A clear screen slides up and down in front of a clean chamber, and users look through it all day. It runs in two channels with slots 7.3 mm wide. Their mouths stand 415.5 mm either side of the middle and their floors 429 mm. Take the line of the handle screws as height datum: these are M4, at ±256 and ±320 mm. Rope hangers are screwed on with M4 at ±310 and ±392 mm, 393.5 mm higher. All screws wear 8 mm nylon bushes. When shut, the worktop lies 65 mm below the datum and a lip seal touches the rear face 378 mm above it. Two 2.7 kg counterweights balance the screen and 0.4 kg of fittings. Someone may lean on its middle with 100 N. Ethanol and UV reach it. Yearly need: 400.

Clear plastics suffer from ethanol and UV, so this is glass, toughened because people work right against it. At 5 mm it fits the slots with room for friction pads.

The width is 855 mm: 12 mm enters each channel and 1.5 mm stays free at each floor. The height is 478 mm, from just above the worktop to well past the seal. That weighs 0.855 x 0.478 x 0.005 x 2,500 = 5.1 kg, close to what the counterweights need.

With 100 N at mid-span, the moment is 100 x 831 / 4 = 20,800 N mm and the section modulus 478 x 5² / 6 = 1,990 mm³. That gives 10 MPa, low for toughened glass.

Eight 8.5 mm holes take the bushes, which keep steel off the glass. The nearest hole's rim is 17.7 mm from an edge. Cutting, edge grinding and drilling all come before toughening, since the glass would shatter if worked later.

The model, in build123d:

```python
"""Sash. The origin is the middle of the rear face: x across, y up the glass, z toward the user.
The line of the handle screws, the height datum, lies at y = -176.5."""

from build123d import *

UP = (0, 0, 0)
FRONT = (90, 0, 0)
BACK = (-90, 0, 0)
DEPTH = 725
BASE = 650
LEAN = 6.5
FACE = Location((0, -DEPTH, BASE), (-LEAN, 0, 0))  # a plane that leans back with the screen, 10.5 in front of it: x across, y toward the chamber, z up the slope
GLASS_T = 5
GLASS_N = 10.5
SASH_HALF = 427.5
SASH_LOW = 66
SASH_H = 478
HANDLE_X = 288
HANDLE_S = 128.5
HANDLE_PITCH = 64
HANGER_S = 522
HANGER_HOLES = (310, 392)
WASHER_T = 1
BUSH = 8


def on_face(x, n, s, turn=UP):
    return FACE * Location((x, n, s), turn)


HANDLE_SCREWS, HANGER_SCREWS = ([on_face(i * x, GLASS_N + GLASS_T + WASHER_T, s, BACK) for i in (-1, 1) for x in xs] for xs, s in (
    ((HANDLE_X - HANDLE_PITCH / 2, HANDLE_X + HANDLE_PITCH / 2), HANDLE_S), (HANGER_HOLES, HANGER_S)))
SASH = on_face(0, GLASS_N + GLASS_T, SASH_LOW + SASH_H / 2, FRONT)
SASH_HOLES = [tuple((SASH.inverse() * at).position)[:2] for at in HANDLE_SCREWS + HANGER_SCREWS]

with BuildPart() as sash:
    with BuildSketch():
        RectangleRounded(2 * SASH_HALF, SASH_H, 2)
        with Locations(*SASH_HOLES):
            Circle(BUSH / 2 + 0.25, mode=Mode.SUBTRACT)  # nylon bushes keep the screws off the glass
    extrude(amount=GLASS_T)

result = sash.part
```
